100,000 a year of a lit eye for the nose of a toy-sized quadcopter. It must look orange by day and glow at dusk, when it shows the pilot which way the craft points.

Datum: floor under the craft's centre, nose −y, x to the craft's left. The eye fills a window in an ABS canopy 0.9 mm thick. The canopy's outside is an ovoid with half axes 28, 50.5 and 19.5 mm in x, y and z, centred on (0, −5.5, 82.5). The window is cut along y, and lies 0.12 mm outside a curved outline through x, z (8.2, 86.3), (12.8, 88.2), (17.8, 92.6), (13, 90.6) and (8.2, 89.3).

It is fitted from inside the canopy and must not push out through the window. A 3 mm lamp stands behind it at x 0, y −40, its tip at z 87.4. Expect falls from 1 m.

Light has to pass and falls must not crack it, so this is PC, in a translucent, light-diffusing grade tinted orange in the pellet. Clear PC would show the dark inside of the canopy by day, and at dusk the lamp, 8 mm to the side of the eye, would not be seen from ahead. The lamp points up, so mostly its side light reaches the eye; whether that is bright enough is still to be tried at dusk. It needs no paint and is injection moulded in a plain two-plate mould.

The front follows the canopy's ovoid, 0.05 mm below its surface, so the eye looks flush. It keeps that depth only on a 0.05 mm film of glue between flange and wall: pressed hard home it comes level, and a canopy wall moulded thin then leaves it slightly proud. The eye fills the window with 0.12 to 0.2 mm of play. The sides of eye and flange are up to about 4 mm high and would drag in the mould if they ran straight along y, so they have 1° of draft and narrow toward the front. The draft starts on a plane that slants back with the canopy's wall, and so takes less than 0.1 mm off each side of the eye; from an upright plane at the eye's back it would take almost 0.4 mm off the end near the nose.

Behind the wall a flange reaches 0.9 mm beyond the outline, about 0.8 mm past the window's edge. It stops the eye from passing through, gives the glue a hidden face and hides the gate. Square to the surface the flange is about 1.1 mm thick, and in the window the eye is about 2.0 mm thick. The back follows the same ovoid, so the thickness, and with it the colour, stays even.

The part in build123d (millimetres):

```python
"""Left eye."""

from functools import cache
from build123d import *

CANOPY_WALL = 0.9
CANOPY_Z, CANOPY_Y, CANOPY_DROP = 84, -5.5, 1.5  # rim, middle, and how far the ovoid's centre lies under the rim
DOME = (28, 50.5, 19.5)
EYE = ((8.2, 86.3), (12.8, 88.2), (17.8, 92.6), (13, 90.6), (8.2, 89.3))  # x, z: lower edge outward, upper edge back
EYE_T = 1.2
EYE_BACK_Y = -31
DRAFT = 0.018  # mm per mm, which gives every side at least 1 degree
DRAFT_PLANE = (1.35, 0.9, -140.5)  # the draft starts where y = 1.35 x + 0.9 z - 140.5, close behind the canopy's wall
EYE_REACH = 8  # the prisms run so far before and behind that plane


@cache
def ovoid(half_axes, inset):
    with BuildPart() as egg:
        Sphere(1, rotation=(0, 90, 0))
        add(egg.part.rotate(Axis.Z, 90).transform_geometry(Matrix([[half_axes[0] - inset, 0, 0, 0], [0, half_axes[1] - inset, 0, CANOPY_Y],
                                                                   [0, 0, half_axes[2] - inset, CANOPY_Z - CANOPY_DROP]])), mode=Mode.REPLACE)
        split(bisect_by=Plane.XY.offset(CANOPY_Z - 1))
    return egg.part


def eye_prism(grow, side=1):
    """An eye's outline, drawn forward through the canopy and narrowing on the way."""
    with BuildPart() as prism:
        for ahead in (-EYE_REACH - grow, EYE_REACH):
            with BuildSketch(Plane.XZ.offset(ahead)) as eye:
                with BuildLine():
                    points = [(side * x, z) for x, z in EYE]
                    ThreePointArc(*points[:3])
                    ThreePointArc(*points[2:])
                    Line(points[-1], points[0])
                make_face()
                fillet(eye.vertices(), 0.35)
                offset(amount=grow - ahead * DRAFT)
        loft(ruled=True)
    along_x, along_z, start = DRAFT_PLANE  # each point moves along y only, so the outline seen from ahead stays
    return prism.part.transform_geometry(Matrix([[1, 0, 0, 0], [side * along_x, 1, along_z, start], [0, 0, 1, 0]]))


side = 1

with BuildPart() as flange:
    add(ovoid(DOME, CANOPY_WALL + 0.05))
    add(eye_prism(0.9, side), mode=Mode.INTERSECT)
with BuildPart() as lens:
    add(ovoid(DOME, 0.05))
    add(eye_prism(0, side), mode=Mode.INTERSECT)
    add(flange.part)
    add(ovoid(DOME, CANOPY_WALL + 0.05 + EYE_T), mode=Mode.SUBTRACT)
    split(bisect_by=Plane.XZ.offset(-EYE_BACK_Y))  # the flange's tip ends flat here

result = lens.part
```
